The striking end of a footwear drop tester lands on the insole, directly below a force sensor.

- The standard asks for a flat, round face 45 mm in diameter with a 1 mm edge radius.
- The sensor's lower face is 38 mm in diameter, with an M10 stud 10 mm long on its axis.
- The sensor does not register the force that slows this part itself. That share must stay below 2% of the whole 8.5 kg falling mass.
- The usual blow is about 1 kN; the sensor's limit is 10 kN.
- A loose 6 mm pin is kept on the tester as a tightening tool.
- The striking face must be unbroken.

One part is made each year. It works indoors against foam and fabric.

Mass decides the material. In aluminium the part weighs about 0.12 kg, or 1.4% of the falling mass. In steel it would be about 4% and miss the limit. Strength is no concern, since 10 kN over the 45 mm face is 6.3 MPa.

The part is turned from bar, 45 mm in diameter and 28 mm high. The M10 thread is 13 mm deep for the sensor's 10 mm stud. With the drill's run-out and point, the hole reaches about 20 mm, which leaves 8 mm of solid metal behind the striking face.

The tightening pin enters a 6.2 mm hole in the side, 18 mm above the face and 10 mm deep. It stops 7.5 mm short of the thread. This avoids spanner flats, which would cut into the round outline. The lower edge has the required 1 mm radius, and the upper edge a 1 mm chamfer.

CAD program (build123d, mm):

```python
"""Tup."""

import math
from build123d import *

PITCH = {3: 0.5, 4: 0.7, 5: 0.8, 6: 1, 8: 1.25, 10: 1.5, 12: 1.75}
TAP_DRILL = {3: 2.5, 4: 3.3, 5: 4.2, 6: 5, 8: 6.8, 10: 8.5, 12: 10.2}
DRILL_POINT = 118
EDGE = 1
TUP_D, TUP_EDGE = 45, 1  # flat tup of ASTM F1976
TUP_H, TUP_THREAD = 28, 13
TOMMY_D, TOMMY_DEPTH, TOMMY_Z = 6.2, 10, 18  # for the pin that tightens the tup
LOW = (Align.CENTER, Align.CENTER, Align.MIN)
BACK = Rot(-90, 0, 0)


def drill_point(d):
    return d / 2 / math.tan(math.radians(DRILL_POINT / 2))


def pilot_depth(d, depth):
    """A blind tapped hole is drilled three pitches deeper than its thread."""
    return depth + 3 * PITCH[d]


class Bored(BasePartObject):
    """A hole from the face down, plain or with a counterbore (diameter, depth), a countersink or a lead-in at both ends."""

    def __init__(self, d, depth, counterbore=None, countersink=None, lead_in=0):
        r = d / 2
        if counterbore:
            mouth = [(counterbore[0] / 2, 0), (counterbore[0] / 2, -counterbore[1]), (r, -counterbore[1])]
        elif countersink or lead_in:
            rim = countersink / 2 if countersink else r + lead_in
            mouth = [(rim, 0), (r, r - rim)]
        else:
            mouth = [(r, 0)]
        end = [(r, lead_in - depth), (r + lead_in, -depth)] if lead_in else [(r, -depth)]
        section = Face(Wire.make_polygon([(x, 0, z) for x, z in [(0, 0), *mouth, *end, (0, -depth)]]))
        super().__init__(Solid.revolve(section, 360, Axis.Z), mode=Mode.SUBTRACT)


class BlindTapped(BasePartObject):
    """A blind tapped hole from the face down: the thread, the pilot below it and the drill's point."""

    def __init__(self, d, depth):
        pilot, floor = TAP_DRILL[d] / 2, pilot_depth(d, depth)
        outline = [(0, 0), (d / 2, 0), (d / 2, -depth), (pilot, -depth), (pilot, -floor), (0, -floor - drill_point(2 * pilot))]
        section = Face(Wire.make_polygon([(x, 0, z) for x, z in outline]))
        super().__init__(Solid.revolve(section, 360, Axis.Z), mode=Mode.SUBTRACT)


with BuildPart() as tup:
    Cylinder(TUP_D / 2, TUP_H, align=LOW)
    fillet(tup.edges().sort_by(Axis.Z)[0], TUP_EDGE)
    chamfer(tup.edges().sort_by(Axis.Z)[-1], EDGE)
    with Locations((0, 0, TUP_H)):
        BlindTapped(10, TUP_THREAD)
    with Locations(Pos(0, TUP_D / 2, TOMMY_Z) * BACK):
        Bored(TOMMY_D, TOMMY_DEPTH)

result = tup.part
```
